Two AAA cells stand side by side in a toy, one up and one down. At the foot of their bay they have to be joined in series, and that's this part: 200,000 a year, up to 1.1 A.

Datum: the bay's floor, on its centre line. The cells' axes are 5.4 mm above the floor and 5.45 mm to each side. The bay is 21.8 mm wide. Guides 2 mm high leave a gap of 0.45 mm in front of the end wall. The floor is 1.2 mm thick, with two slots beside that wall, each 2.8 x 1.0 mm, centred 5.75 mm to each side. Behind the floor there's free space. One cell presses with its plus pole. The other meets a 4 mm coil spring that will be soldered to your part. Parents change the cells, so it must not lift out with them.

A flat plate standing against the end wall reaches both cells: 21.5 mm wide, 8 mm high and 0.3 mm thick. That slips into the 0.45 mm gap behind the guides and covers both axes at 5.4 mm with room for the spring's foot.

To hold it down, two lugs 2.4 mm wide go through the floor's slots and are bent over behind it. They clear the back of the floor by 0.15 mm, so the bend needn't be exact. They fold with an inner radius of 0.3 mm, one thickness, which soft steel takes without cracking.

DC01 strip, stamped, is cheap and stiff enough, and nickel plating keeps the contact faces clean and lets the spring be soldered. Current isn't a problem: about 11 mm of path through 8 x 0.3 mm is 0.6 milliohm, under 1 mV at 1.1 A. The corners are cut back, so the plate slides into the bay without catching on its sides.

CAD program (FreeCAD, mm):

```python
"""Bridge contact."""

import math
import FreeCAD as App
import Part
from FreeCAD import Vector

CONTACT_T, CONTACT_H, CONTACT_W, CONTACT_Y = 0.3, 8, 10, 5.75
LUG_W, LUG_X, LUG_TOP = 2.4, -1.35, 3.6  # bent over behind the bay's floor

BRIDGE = (CONTACT_Y + CONTACT_W / 2, (-CONTACT_Y, CONTACT_Y))


def contact_outline(half):
    """A plate that stands on the bay's floor (x = 0)."""
    edge = [(0, half - 0.4), (0.4, half), (CONTACT_H - 0.8, half), (CONTACT_H, half - 0.8)]
    return [*((x, -y) for x, y in edge), *reversed(edge)]


def lug_profile(y):
    back = LUG_X - CONTACT_T
    inner, outer = CONTACT_T, 2 * CONTACT_T
    cx, cz = LUG_X + inner, CONTACT_T + inner  # centre of both bend radii

    def bend(radius):
        return Vector(cx - radius * math.sqrt(0.5), y, cz - radius * math.sqrt(0.5))

    p = [Vector(x, y, z) for x, z in [
        (0, 0), (0, CONTACT_T), (cx, CONTACT_T), (LUG_X, cz),
        (LUG_X, LUG_TOP), (back, LUG_TOP), (back, cz), (cx, 0),
    ]]
    edges = [
        Part.LineSegment(p[0], p[1]),
        Part.LineSegment(p[1], p[2]),
        Part.Arc(p[2], bend(inner), p[3]),
        Part.LineSegment(p[3], p[4]),
        Part.LineSegment(p[4], p[5]),
        Part.LineSegment(p[5], p[6]),
        Part.Arc(p[6], bend(outer), p[7]),
        Part.LineSegment(p[7], p[0]),
    ]
    return Part.Face(Part.Wire([e.toShape() for e in edges]))


def contact(half, lugs):
    """With its lugs as they are bent over after fitting."""
    points = [Vector(x, y, 0) for x, y in contact_outline(half)]
    plate = Part.Face(Part.makePolygon([*points, points[0]])).extrude(Vector(0, 0, CONTACT_T))
    for y in lugs:
        plate = plate.fuse(lug_profile(y - LUG_W / 2).extrude(Vector(0, LUG_W, 0)))
    return plate.removeSplitter()


result = contact(*BRIDGE)
Part.show(result)
```
